A small air-operated glue valve, 26 mm square with 3 mm corners, needs its cylinder closed at the top by a part that also carries the screw limiting the needle's lift. Heights are from the cylinder's top face, which has an 18 mm bore, an O-ring seat 21 mm across and four M3 threads on a 19 mm square: at the full 3 mm of lift the screw's M10 x 1 thread starts at 11 mm, the O-ring on its 6.9 mm stem sits at 4.3 mm, and its knob's underside is at 25.5 mm. The screw must turn down by 3 mm with a 5 mm locknut in place, a spring 12 mm outside and 9.2 mm inside bears on the cap with 56 N, air reaches 6 bar, and 300 are made each year.

The cap combines a lid, a nut and a seal housing, and its height is boxed in: 25.5 - 3 - 5 leaves 17.5 mm. I make it 16 mm high, milled from both sides in 6061-T6 to the valve's own square outline.

The lower 6 mm is a 7 mm bore for the stem's O-ring. With the screw 3 mm down, the ring sits at 1.3 mm and is still inside. The lead-in is at the bore's upper end, where the ring enters. Above it the M10 x 1 thread starts at 7.5 mm, so the screw's thread, then at 8 mm, does not bottom. At full lift 5 mm of thread is still engaged.

The flat underside presses the cylinder's O-ring and seats the spring outside the bore. Air and spring push with 0.6 x 346 + 56 = 264 N, or 66 N on each of four M3 screws at the corners.

The model, in FreeCAD:

```python
"""Valve cap. The cylinder's top face lies at z = 456, and up is +z."""

import FreeCAD as App
import Part
from FreeCAD import Vector

UP = Vector(0, 0, 1)
DOWN = -UP
CLEARANCE = {3: 3.4, 4: 4.5, 5: 5.5, 6: 6.6}
LEAD_IN = 0.5


def grid(xs, ys, z):
    return [Vector(x, y, z) for x in xs for y in ys]


def span(width, middle=0):
    return middle - width / 2, middle + width / 2


def size(ends):
    return ends[1] - ends[0]


FINE_PITCH = 1
VALVE_SIDE = 26
VALVE_CORNER = 3
VALVE_CAP_Z = (456, 472)
STROKE_D = 10
STEM_BORE = 7
STROKE_FLOOR = 462
VALVE_CAP_SCREW_D = 3
VALVE_CAP_SCREWS = grid(span(19), span(19), VALVE_CAP_Z[1])


def rods(d, starts, way, length):
    return [Part.makeCylinder(d / 2, length, p, way) for p in starts]


def seats(d, mouths, way, depth):
    """Bores that something is pressed or slid into, each with its lead-in."""
    lead_ins = [Part.makeCone(d / 2 + LEAD_IN, d / 2 - LEAD_IN, 2 * LEAD_IN, p, way) for p in mouths]
    return rods(d, mouths, way, depth) + lead_ins


def disc(d, zs):
    return rods(d, [Vector(0, 0, zs[0])], UP, size(zs))


def valve_bar(zs):
    low = -VALVE_SIDE / 2
    bar = Part.makeBox(VALVE_SIDE, VALVE_SIDE, size(zs), Vector(low, low, zs[0]))
    upright = [e for e in bar.Edges if e.BoundBox.ZLength > size(zs) / 2]
    return bar.makeFillet(VALVE_CORNER, upright)


cap = valve_bar(VALVE_CAP_Z)
cuts = disc(STROKE_D, (STROKE_FLOOR + 1.5 * FINE_PITCH, VALVE_CAP_Z[1]))
cuts += disc(STROKE_D - FINE_PITCH, (STROKE_FLOOR, VALVE_CAP_Z[1]))
cuts += seats(STEM_BORE, [UP * STROKE_FLOOR], DOWN, STROKE_FLOOR - VALVE_CAP_Z[0])
cuts += rods(CLEARANCE[VALVE_CAP_SCREW_D], VALVE_CAP_SCREWS, DOWN, size(VALVE_CAP_Z))
for tool in cuts:
    cap = cap.cut(tool)

result = cap.removeSplitter()
Part.show(result)
```
